- Two AA cells lie side by side in a toy's battery tray, 14.6 mm apart and facing opposite ways. At one end this part joins them in series.
- Datum: midway between the cells' axes, on the tray's end wall.
- Seen from the cells, the right side meets a plus pole, 5.1 mm across. The other carries a coil spring, 5 mm outside diameter in 0.4 mm wire, whose end coil is soldered on beforehand. Each cell presses with 4.6 N.
- The tray's floor is 7.2 mm below the axes. The part slides down into a slot 23.8 mm wide and 0.4 mm deep.
- The end wall has a recess 3.6 mm wide and 0.5 mm deep, closed above by a ledge 2.4 mm below the axes. The part must stay down when cells are pulled out, without tools or glue.
- Up to 0.75 A.
- 30,000 needed each year.

A single plate of 0.4 mm brass, nickel plated, spans both cells: 14.6 mm between the axes plus 9 mm makes 23.6 mm, which slides into the slot with 0.1 mm at each side. It is 11.2 mm high and stands on the tray's floor.

On the plus side a dimple 0.5 mm high gives the pole a definite contact point. On the other side a drawn collar, 4.1 mm across, stands 0.9 mm above the plate. The spring is 4.2 mm inside, so the collar centres it and leaves a thin gap that the solder fills.

To hold the plate down I cut a tongue, 3 × 3 mm, out of the plate itself and lean it back 8°. Its free edge then stands 3 × sin 8° = 0.4 mm behind the plate. The plate bows as it slides down, and the edge springs into the wall's recess, 0.1 mm below the ledge. No extra fastener is needed.

A 1.5 mm hole in the middle locates the strip in the die, so forming and blanking stay in register.

CAD program (build123d, mm):

```python
"""Bridge contact. The origin is the brief's datum; Y points up in the tray, and Z from the end wall to the cells."""

from build123d import *

WALL = 1.2
CELL_Y, CELL_Z = 7.3, 8.4
CONTACT_T, CONTACT_W, CONTACT_UP, CONTACT_CORNER, CONTACT_BEND_R = 0.4, 9, 4, 1, 0.4
TAG_W, TAG_L, TAG_Y, TAG_HOLE = 3.2, 4.6, 5.6, 1.5
LANCE_W = 3
LANCE_L = 3
LANCE_ROOT = -5.5
LANCE_RISE = 8
SHEARED = 0.05
DIMPLE_D, DIMPLE_H = 3, 0.5
SPRING_D = 5
SPRING_WIRE = 0.4
SPRING_SEAT_H = 0.9
SPRING_SEAT_D = SPRING_D - 2 * SPRING_WIRE - 0.1  # the gap takes the solder
BOTTOM = (Align.CENTER, Align.CENTER, Align.MIN)
width = 2 * CELL_Y + CONTACT_W
dimple = CELL_Y
seat = -CELL_Y
tag = False

low = WALL - CELL_Z
with BuildPart() as plate:
    with BuildSketch():
        with Locations((0, (low + CONTACT_UP) / 2)):
            RectangleRounded(width, CONTACT_UP - low, CONTACT_CORNER)
    extrude(amount=CONTACT_T)
    if dimple is not None:
        for z, mode in ((CONTACT_T, Mode.ADD), (0, Mode.SUBTRACT)):
            with Locations((dimple, 0, z)):
                Cone(DIMPLE_D / 2 + DIMPLE_H, DIMPLE_D / 2, DIMPLE_H, align=BOTTOM, mode=mode)
    if seat is not None:
        with Locations((seat, 0, 0)):
            Cylinder(SPRING_SEAT_D / 2, CONTACT_T + SPRING_SEAT_H, align=BOTTOM)
            Cylinder((SPRING_SEAT_D - CONTACT_T) / 2, CONTACT_T + SPRING_SEAT_H, align=BOTTOM, mode=Mode.SUBTRACT)
    if tag:  # a solder tag, which this contact does not have
        with BuildSketch(Plane.YZ) as section:
            Polygon((CONTACT_UP, 0), (TAG_Y, 0), (TAG_Y, -TAG_L), (TAG_Y + CONTACT_T, -TAG_L), (TAG_Y + CONTACT_T, CONTACT_T), (CONTACT_UP, CONTACT_T), align=None)
            fillet(section.vertices().sort_by_distance((TAG_Y, 0))[0], CONTACT_BEND_R)
            fillet(section.vertices().sort_by_distance((TAG_Y + CONTACT_T, CONTACT_T))[0], CONTACT_BEND_R + CONTACT_T)
        extrude(amount=TAG_W / 2, both=True)
        with Locations((0, TAG_Y, TAG_HOLE - TAG_L)):
            Cylinder(TAG_HOLE / 2, 4 * CONTACT_T, rotation=(90, 0, 0), mode=Mode.SUBTRACT)
    else:  # the die's pilot hole, and a lance that snaps into the tray's wall as the plate bows
        Cylinder(TAG_HOLE / 2, 4 * CONTACT_T, mode=Mode.SUBTRACT)
        upward = (Align.CENTER, Align.MIN, Align.CENTER)
        with Locations((0, LANCE_ROOT, CONTACT_T / 2)):
            Box(LANCE_W, LANCE_L, CONTACT_T, align=upward, mode=Mode.SUBTRACT)
            Cylinder(CONTACT_T / 2, LANCE_W - SHEARED, rotation=(0, 90, 0))
            Box(LANCE_W - SHEARED, LANCE_L, CONTACT_T, rotation=(-LANCE_RISE, 0, 0), align=upward)

result = plate.part
```
